The belly of each driven section of a swimming robot needs a lid that also serves as its battery tray. It comes off by hand.

From the joint axis (x aft) and the lid's underside (z = 0):
- The hull's rim meets it at z = 5: nose radius 20 about x = 0, back at x = 75, width 40, rear corners 8, rim 4.5 wide.
- The rim's magnets, 5 × 3 mm: (−13, 0), (20.5, ±13), (67, ±13). Each pair pulls 8.5 N. A 2 mm sponge cord seals the joint.
- A battery, 30 × 25 × 8 mm on 0.5 mm tape, centred at x = 47.5. Parts above it start at z = 14.
- A leak sensor, 18 × 17 mm, on the floor at x = 20. Its thin lead passes beside the battery at y = −14 and must stay away from gears above.
- Six wires leave a shaft at x = 0, z = 4.9 and bend aft.

Fresh water to half a metre. 18 a year.

I make it a shallow tray, 5 mm deep in all with a 2 mm floor. It is printed in PA12, milled on the seal face and painted. The battery's top then lies at z = 10.5, with 3.5 mm to the parts above.

Five pockets, 3.2 mm deep, hold the magnets and leave 1.8 mm of plastic under them. Together the pairs pull 42 N. The groove is 1.4 mm deep, so the cord is squeezed by 0.6 mm, or 30%. At 1.6 mm wide it also pinches the cord, which stays in when the lid is turned over. Lips, 1.5 mm high, locate the lid in the hull.

Under the shaft I sink a well 14 mm across and 0.5 mm deep. The wires get 3.4 mm for their bend, and the floor there is still 1.5 mm thick.

Two small hooks beside the battery hold the sensor's lead down. The outer lower edge is rounded by 4 mm.

CAD program (CadQuery, mm):

```python
"""Bottom cover."""

import cadquery as cq

WIDTH = 40
BACK = 75
CORNER = 8
BELLY = 5
BELLY_EDGE = 4
WALL = 2
RIM, RIM_T = 4.5, 2.6
LIP_L, LIP_T, LIP_H, LIP_PLAY = 7, 1.2, 1.5, 0.3
PRINT_PLAY = 0.5  # wherever a face stays as printed
LEAD_IN = 0.4
MAGNET_D = 5
GLUE_PLAY = 0.1
POCKET_H = 3.2
BOSS_R = 3.7
MAGNET_Y, MAGNET_XS = 13, (20.5, 67)
GROOVE_W = 1.6
GROOVE_DEPTH = 1.4
GROOVE_IN = 2.2
WELL_D = 14
WELL_DEPTH = 0.5
HOOK_XS, HOOK_L, HOOK_T, HOOK_ROOM = (36, 51), 3, 1, 1.6
CELL_W = 25
SIDES = (-1, 1)


def level(z):
    return cq.Workplane("XY", origin=(0, 0, z))


def plan(z=0, inset=0):
    """A link from above: a round nose and a square back."""
    half = WIDTH / 2 - inset
    back = BACK - inset
    corner = CORNER - inset
    return (
        level(z)
        .moveTo(0, -half)
        .lineTo(back - corner, -half)
        .tangentArcPoint((back, corner - half), relative=False)
        .lineTo(back, half - corner)
        .tangentArcPoint((back - corner, half), relative=False)
        .lineTo(0, half)
        .threePointArc((-half, 0), (0, -half))
        .close()
    )


def magnet_spots():
    """Two magnets on each side, and one in the nose."""
    return [(x, side * MAGNET_Y) for x in MAGNET_XS for side in SIDES] + [(-MAGNET_Y, 0)]


def mouth():
    """The opening inside a rim, less the magnets' bosses."""
    bosses = level(WALL).pushPoints(magnet_spots()).circle(BOSS_R).extrude(BELLY - WALL)
    return plan(WALL, RIM).extrude(BELLY - WALL).cut(bosses)


def groove():
    outer = plan(BELLY, GROOVE_IN - GROOVE_W / 2).extrude(-GROOVE_DEPTH)
    inner = plan(BELLY, GROOVE_IN + GROOVE_W / 2).extrude(-GROOVE_DEPTH)
    return outer.cut(inner)


def lips():
    """Four lips that locate a cover between the magnets' bosses."""
    length = MAGNET_XS[1] - MAGNET_XS[0] - 2 * (BOSS_R + LIP_PLAY)
    middle = sum(MAGNET_XS) / 2
    outer = WIDTH / 2 - RIM - LIP_PLAY
    gap = level(BELLY).center(middle, 0).box(length - 2 * LIP_L, WIDTH, 4 * RIM_T)
    return (
        cq.Workplane("YZ", origin=(middle, 0, 0))
        .polyline([
            (outer - LIP_T, BELLY - RIM_T),
            (outer + 2 * LIP_PLAY, BELLY - RIM_T),
            (outer + 2 * LIP_PLAY, BELLY),
            (outer, BELLY),
            (outer, BELLY + LIP_H - LEAD_IN),
            (outer - LEAD_IN, BELLY + LIP_H),
            (outer - LIP_T, BELLY + LIP_H),
        ])
        .close()
        .extrude(length / 2, both=True)
        .mirror("XZ", union=True)
        .cut(gap)
    )


def tray():
    """A bottom cover."""
    pockets = (
        level(BELLY)
        .pushPoints(magnet_spots())
        .circle((MAGNET_D + GLUE_PLAY) / 2)
        .extrude(-POCKET_H)
    )
    # two hooks keep the leak board's lead on the floor beside the cell, away from the gears
    hook_w = WIDTH / 2 - RIM - CELL_W / 2
    hooks = (
        level(WALL + HOOK_ROOM)
        .pushPoints([(x, -CELL_W / 2 - PRINT_PLAY - hook_w / 2) for x in HOOK_XS])
        .rect(HOOK_L, hook_w)
        .extrude(HOOK_T)
    )
    return (
        plan()
        .extrude(BELLY)
        .faces("<Z")
        .edges()
        .fillet(BELLY_EDGE)
        .cut(mouth())
        .cut(groove())
        .cut(pockets)
        .union(lips())
        .union(hooks)
    )


# room for the wires' bend under the shaft
well = cq.Solid.makeCone(
    WELL_D / 2 - WALL, WELL_D / 2, WELL_DEPTH, pnt=cq.Vector(0, 0, WALL - WELL_DEPTH)
)

result = tray().cut(cq.Workplane(obj=well))
```
